Keep an aluminium piston from touching its 80 mm aluminium bore. The band lies in a seat of 76.8 mm diameter, 9.2 mm wide, between piston lands of 79 mm, and slides at up to 500 mm/s with only the grease from assembly. Outside guides carry the load, so the band sees just the small side forces that are left.

It works from -20 to +80 °C and must neither jam in the bore when hot nor lift off its seat. The piston comes apart at the middle of the seat, so the band can be fitted from the end. Quantity: 20,000 a year.

Acetal slides well on aluminium with little grease, but it grows more with heat, and that sets the shape. From 20 to 80 °C a 246 mm circumference gains about 1.6 mm, against 0.3 mm for the aluminium. A closed ring would press outward into the bore, so I split it with a 2 mm gap, which takes up the 1.3 mm difference.

The band is 1.5 mm thick in a 1.6 mm space. The piston can shift only 0.1 mm before the band carries it, while its lands have 0.5 mm to the bore. At 9 mm wide it fills the seat with 0.1 mm free on each side.

Both faces fall away by 0.05 mm toward the edges. This releases the band from a mould parted at mid-width and keeps sharp edges off the bore. The sides of the gap are drafted for the same reason.

The model, in FreeCAD:

```python
"""Guide band. A split ring, slightly crowned on both sides of its parting."""

from math import radians, tan
import FreeCAD as App
import Part
from FreeCAD import Vector

BORE = 80
CORE_DRAFT = 1.5
BAND_D, BAND_SEAT_D, BAND_W, BAND_GAP = BORE - 0.2, 76.8, 9, 2


def slope(degrees):
    return tan(radians(degrees))


def half_section(points):
    """A half section to revolve about Z. A point is (radius, z)."""
    corners = [Vector(r, 0, z) for r, z in points]
    return Part.Face(Part.makePolygon(corners + corners[:1]))


outer, inner, half, crown = BAND_D / 2, BAND_SEAT_D / 2, BAND_W / 2, 0.05
gap, open_gap = BAND_GAP / 2, BAND_GAP / 2 + BAND_W * slope(CORE_DRAFT)
section = half_section([(inner, 0), (inner + crown, -half), (outer - crown, -half), (outer, 0), (outer - crown, half), (inner + crown, half)])
band = section.revolve(Vector(0, 0, 0), Vector(0, 0, 1), 360)

split = [(gap, 0), (open_gap, BAND_W), (-open_gap, BAND_W), (-gap, 0), (-open_gap, -BAND_W), (open_gap, -BAND_W), (gap, 0)]
split_face = Part.Face(Part.makePolygon([Vector(0, y, z) for y, z in split]))
band = band.cut(split_face.extrude(Vector(-BORE, 0, 0)))

result = band
Part.show(result)
```
